This disc faces the outside of a track wheel on a pool cleaner and must stop the track from walking off outward. All distances run along the wheel's axis from the machine's centre plane. The wheel ends at 183 mm and offers three posts at radius 26 mm with tops at 173 mm, through which 3.5 mm thread-forming screws come from inboard, their heads seated at 170 mm. The track's teeth lie between radii 74 and 77.5 mm and end at 184 mm. The side cover's edge curves round the disc at a radius of 78 mm, from 184.5 to 187 mm. An axle screw with a 15 mm washer must go in through the middle afterwards. A decorative trim, 58.9 mm in radius, then snaps on, with its back at 189.5 mm: it has five pegs, 3.1 mm thick and 5.6 mm long, at radius 39 mm, and two hooks that pass a 21 mm bore and catch behind an edge at 181.5 mm. It meets sun, chlorinated water and kerbs, and 200,000 are made a year.

ASA stands the sun, and one injection-moulded dish does all the jobs. Its rim has a radius of 76.5 mm and starts at 184.5 mm, so it overlaps the track's teeth by 2.5 mm with 0.5 mm of side play: it is the track's outer flange. It turns 1.5 mm clear of the side cover.

From the rim the dish rises to a flat middle 2.4 mm thick at 189.5 mm, on which the trim lies. A collar of 21 mm bore runs inward to 181.5 mm. It passes the axle screw's washer, and its inner edge is what the trim's hooks catch.

Three posts reach in to the wheel's at 173 mm. The screws bite into them from behind, so none shows outside. Five short bosses with 3.35 mm holes take the trim's pegs with about 0.2 mm of play and stop it turning. Everything draws along the axis, so the mould needs no slides.

The model, in CadQuery:

```python
"""Wheel disc."""

import cadquery as cq

DRAFT = 1  # degrees
LEAST_DRAFT = 0.6
PILOT = {2.9: 2.4, 3.5: 2.9, 4.2: 3.5}  # cored holes for thread-forming screws
DISC_R, DISC_IN, DISC_X, DISC_POST_R, DISC_POST_X = 76.5, 184.5, 189.5, 26, 173
TRIM_R = 58
TRIM_PEG_R = 39
EYELET_R = 10.5
EYELET_X = 181.5


def pegs(count, r, d, z0, z1, draft):
    """A ring of round bosses or holes of diameter d at z0, which narrow toward z1."""
    return (
        cq.Workplane("XY", origin=(0, 0, z0))
        .polarArray(r, 0, 360, count)
        .circle(d / 2)
        .extrude(z1 - z0, taper=draft)
    )


disc = (
    cq.Workplane("XZ")
    .moveTo(EYELET_R + 0.9, DISC_X)
    .lineTo(TRIM_R + 1, DISC_X)
    .tangentArcPoint((DISC_R - 4.5, DISC_IN + 2.9), relative=False)
    .lineTo(DISC_R - 0.02, DISC_IN + 1.2)
    .lineTo(DISC_R, DISC_IN)
    .lineTo(DISC_R - 5, DISC_IN)
    .lineTo(TRIM_R, DISC_X - 2.4)
    .lineTo(EYELET_R + 1.8, DISC_X - 2.4)
    .lineTo(EYELET_R + 1.6, EYELET_X)
    .lineTo(EYELET_R, EYELET_X)
    .lineTo(EYELET_R + 0.1, DISC_X - 0.8)
    .close()
    .revolve(360, (0, 0, 0), (0, 1, 0))
    .union(pegs(3, DISC_POST_R, 7.4, DISC_X - 2, DISC_POST_X, DRAFT))
    .cut(pegs(3, DISC_POST_R, PILOT[3.5], DISC_POST_X, DISC_X - 2, LEAST_DRAFT))
    .union(pegs(5, TRIM_PEG_R, 6.4, DISC_X - 2, DISC_X - 6, DRAFT))
    .cut(pegs(5, TRIM_PEG_R, 3.35, DISC_X, DISC_X - 6, LEAST_DRAFT))
)

result = disc
```
